Below the spinning wafer of a bench-top cleaner, a floor gathers water, dilute ammonia and peroxide at up to 60 C and leads them by gravity to a drain at the rear; 40 a year. It closes an upright PP wall of 362 bore round an upright PP boss of 75 diameter, and falls 2 degrees to the rear; from the bowl's axis, two PP outlets meet its underside squarely with spigots 32 in diameter and 3 high, the drain 159 behind and the exhaust 97 behind and 70 to the left, and an exhaust standpipe of 32 stands on the second spigot. If the drain blocks, water rises to the standpipe's rim, 20.6 above the floor at the axis: 98,500 mm² × 20.6 = 2.0 L, or 20 N.

A flat disc set at 2 degrees drains as surely as a dished floor, with 362 × tan 2° = 12.6 of fall from front to rear, and it can be routed from sheet. PP suits the liquids and welds to wall, boss and outlets. At 5 thick, held at its rim, it has little to do under 20 N.

Wall and boss stand upright while the disc leans, so its fits allow for that. The boss needs 75 / cos 2° + 5 × tan 2° = 75.2, and the hole is 75.4. The outside is 361.8, which goes into the bore of 362 at a slant.

Both outlet holes are 32.4 and go right through. A spigot fills 3 of the 5, so at the drain the water steps down by 2 into the outlet, and at the exhaust the same 2 locates the standpipe. Between the drain's hole and the rim 5.4 of floor remains, so hardly any water can stand behind it.

The part in FreeCAD (millimetres):

```python
"""Bowl floor, drawn level: the origin is in its top, on the bowl's axis, and y points to the rear."""

import FreeCAD as App
import Part
from FreeCAD import Vector
from math import cos, radians, tan

AXIS_Y = 13  # spindle, bowl and cover lie so far behind the cabinet's middle
REBATE_PLAY = 0.2
BOWL_D = 362
BOWL_T = 5
FLOOR_FALL = 2
BOSS_D = 75
DRAIN_AT = (0, 172)
EXHAUST_AT = (-70, 110)
STANDPIPE = (32, 3, 26)  # diameter, wall, length


def disc(d, z0, z1, at=(0, 0)):
    return Part.makeCylinder(d / 2, z1 - z0, Vector(at[0], at[1], z0))


fall = radians(FLOOR_FALL)
floor = disc(BOWL_D - 0.2, -BOWL_T, 0)
floor = floor.cut(disc(BOSS_D + 2 * REBATE_PLAY, -BOWL_T, 0))
for x, y in (DRAIN_AT, EXHAUST_AT):
    at = (x, (y - AXIS_Y) / cos(fall) + BOWL_T * tan(fall))
    floor = floor.cut(disc(STANDPIPE[0] + 2 * REBATE_PLAY, -BOWL_T, 0, at))

result = floor
Part.show(result)
```
